An air drive needs a piston on one end of its rack, to work in a 40 mm cylinder at 0.4 to 0.6 MPa: air from the end plug pushes it 23.6 mm inward until it stops on the cylinder's floor, and air arriving through the rack pushes it back. The floor surrounds a 24 mm opening, in which the rack's 15.9 mm end stands 0.5 mm below floor level at the stop, behind a 14 mm shim, with an M8 thread 14 mm deep and a 2 mm air passage opening at its bottom; the plug's face is 34.5 mm above the floor, and its 8 mm nose, 6 mm long, must be sealed over about the last 2.5 mm of the outward stroke as a cushion. We build 300 drives a year for use at 5 to 60 °C, and the fitter puts the piston in through the plug's M42 × 1 thread, which is 40.9 mm across its crests.

Returning air has to get from the rack to the piston's inner side. It enters a 2 mm hole up the M8 stud and leaves sideways through a 30 mm boss. The boss is also the stop: it lands on the floor round the 24 mm opening and keeps a ring-shaped space 3 mm high, so air can push at once.

That air pulls on the stud with 0.6 × π/4 × (40² − 16²) = 630 N. The 6.2 mm neck, less its hole, has 27 mm², so it sees 23 MPa. Aluminium 6061-T6 carries that easily and turns quickly from bar.

The outer groove's floor is 35.4 mm. With a 2.65 mm cord the ring measures 40.7 mm, just under the thread's crests, and is still squeezed 13% in the cylinder. The body is 39.7 mm, so the ring does the touching.

A pocket 8.3 mm wide and 6 mm deep takes the plug's nose, with an O-ring groove inside for the cushion. It stays 1.2 mm clear of the air outlet. Two 3 mm holes take a pin wrench.

The part in CadQuery (millimetres):

```python
"""Piston. Returning air comes from the rack and leaves behind its outer ring."""

import cadquery as cq

EDGE = 0.5  # edge chamfer
LEAD_L = 1
PISTON_RING = 34.5, 2.65, 35.4, 3.5  # passes under the crests of the plug's thread
CUSHION_RING = 7.8, 1.9, 11.2, 2.65  # P8
AIR_WAY_D = 2
OUTLET_Z = 1.8
PISTON_D, PISTON_L, PISTON_SEAL, BOSS_D, BOSS_L, STUD_D, STUD_L = 39.7, 10, 5.9, 30, 3, 8, 12
STUD_NECK_D, STUD_NECK_L, POCKET_D, POCKET_DEEP, CUSHION_SEAL = 6.2, 2.5, 8.3, 6, 7.7
PIN_D = 3
PIN_PITCH = 24
PIN_DEEP = 4
PIN_HOLES = (-PIN_PITCH / 2, 0), (PIN_PITCH / 2, 0)


def ring_groove(ring, face_d, at):
    """An O-ring's groove as a solid to cut, from the face of that diameter."""
    _, _, floor_d, width = ring
    return (
        cq.Workplane("XZ")
        .moveTo(face_d / 2, at)
        .rect(abs(face_d - floor_d), width)
        .revolve(360, (0, 0, 0), (0, 1, 0))
    )


def piston_blank():
    """Its stud screws into the rack; its boss meets the cylinder's floor as the end stop."""
    return (
        cq.Workplane("XZ")
        .polyline([
            (0, -STUD_L), (STUD_NECK_D / 2, -STUD_L), (STUD_D / 2, LEAD_L - STUD_L), (STUD_D / 2, -STUD_NECK_L),
            (STUD_NECK_D / 2, -STUD_NECK_L), (STUD_NECK_D / 2, 0), (BOSS_D / 2, 0), (BOSS_D / 2, BOSS_L),
            (PISTON_D / 2 - EDGE, BOSS_L), (PISTON_D / 2, BOSS_L + EDGE), (PISTON_D / 2, PISTON_L), (0, PISTON_L),
        ])
        .close()
        .revolve(360, (0, 0, 0), (0, 1, 0))
        .faces(">Z").workplane(origin=(0, 0, PISTON_L))
        .hole(POCKET_D, POCKET_DEEP)
        .faces(">Z").workplane(origin=(0, 0, PISTON_L))
        .pushPoints(PIN_HOLES)
        .hole(PIN_D, PIN_DEEP)
        .cut(ring_groove(PISTON_RING, PISTON_D, PISTON_SEAL))
        .cut(ring_groove(CUSHION_RING, POCKET_D, CUSHION_SEAL))
    )


stud_air_way = (
    cq.Workplane("XY", origin=(0, 0, OUTLET_Z + EDGE))
    .circle(AIR_WAY_D / 2)
    .extrude(-(STUD_L + BOSS_L))
)
outlet = (
    cq.Workplane("XZ", origin=(0, -BOSS_D / 2, OUTLET_Z))
    .circle(AIR_WAY_D / 2)
    .extrude(-(BOSS_D / 2 + EDGE))
)

result = piston_blank().cut(stud_air_way).cut(outlet)
```
